A 7 kg service panel, 1,060 × 460 × 1.5 mm, closes an opening of 1,064 × 464 in a 1.5 mm steel skin and has to sit flush with it. This part is fixed behind the skin along the upper and the lower edge of the opening and gives the panel its seat. The panel's side flanges, folded 15 back, leave 1,057 between them. From the panel's middle, two latch cams reach 229 up and grip the upper one from behind, on a plane 3 behind the skin's outer face. At the bottom a slanting hook on the panel starts 216 down and slides over the lower one's free edge. Six panels a machine and 30 machines make 360 a year.

The seat has to lie directly behind the skin and end where the cams grip, 3 mm from the outer face. That leaves exactly 1.5 mm, so it is a flat strip of the same DC01 sheet, laser-cut and coated once it is welded in.

It is 40 mm wide. With its free edge 217 from the panel's middle, 15 mm show in the opening as a seat and 25 lie behind the skin for spot welds. The cams then overlap it by 12 mm, and the hook's slope meets the lower edge just as the panel drops home.

At 1,030 long it stays 13.5 mm clear of each side flange, so the panel can be put in a little askew. The corners have a 3 mm radius. Left as the laser cuts it, the free edge would stand sharp 15 mm into an opening that hands reach through when the panel is off, so all edges are broken by 0.25 mm before the strip is welded in. The hook settles less than 0.2 mm lower on the broken edge, out of the 2 mm gap under the panel. The same strip serves top and bottom.

The part in build123d (millimetres):

```python
"""Panel ledge: x runs along it, y into the cabinet and z up.

The origin is the middle of its front face, 1.5 behind the skin's outer face and 237 above or below the panel's middle.
"""

from functools import cache
from build123d import *

SHEET = 1.5
SHEET_BREAK = 0.25  # hands reach past the free edge; broken before welding and coating
LEDGE = (1030, 40)
WAY = {"+X": (1, 0, 0), "-X": (-1, 0, 0), "+Y": (0, 1, 0), "-Y": (0, -1, 0), "+Z": (0, 0, 1), "-Z": (0, 0, -1)}


def face_plane(axis, level):
    return {"X": Plane.YZ.offset(level), "Y": Plane.XZ.offset(-level), "Z": Plane.XY.offset(level)}[axis]


def push(sketch, axis, span, mode):
    extrude(sketch, amount=abs(span[1] - span[0]), dir=WAY["+" + axis], mode=mode)


def pad(size, radius, axis, span, spots=((0, 0),), mode=Mode.ADD):
    """Rectangles with round corners, or slots, extruded along an axis."""
    with BuildSketch(face_plane(axis, min(span))) as outline:
        with Locations(*spots):
            if 2 * radius < min(size):
                RectangleRounded(*size, radius)
            else:
                SlotOverall(max(size), min(size), rotation=90 * (size[1] > size[0]))
    push(outline.sketch, axis, span, mode)


@cache
def make_panel_ledge():
    with BuildPart() as p:
        pad(LEDGE, 3, "Y", (0, SHEET))
        chamfer(p.edges().filter_by(Plane.XZ), SHEET_BREAK)
    return p.part


result = make_panel_ledge()
```
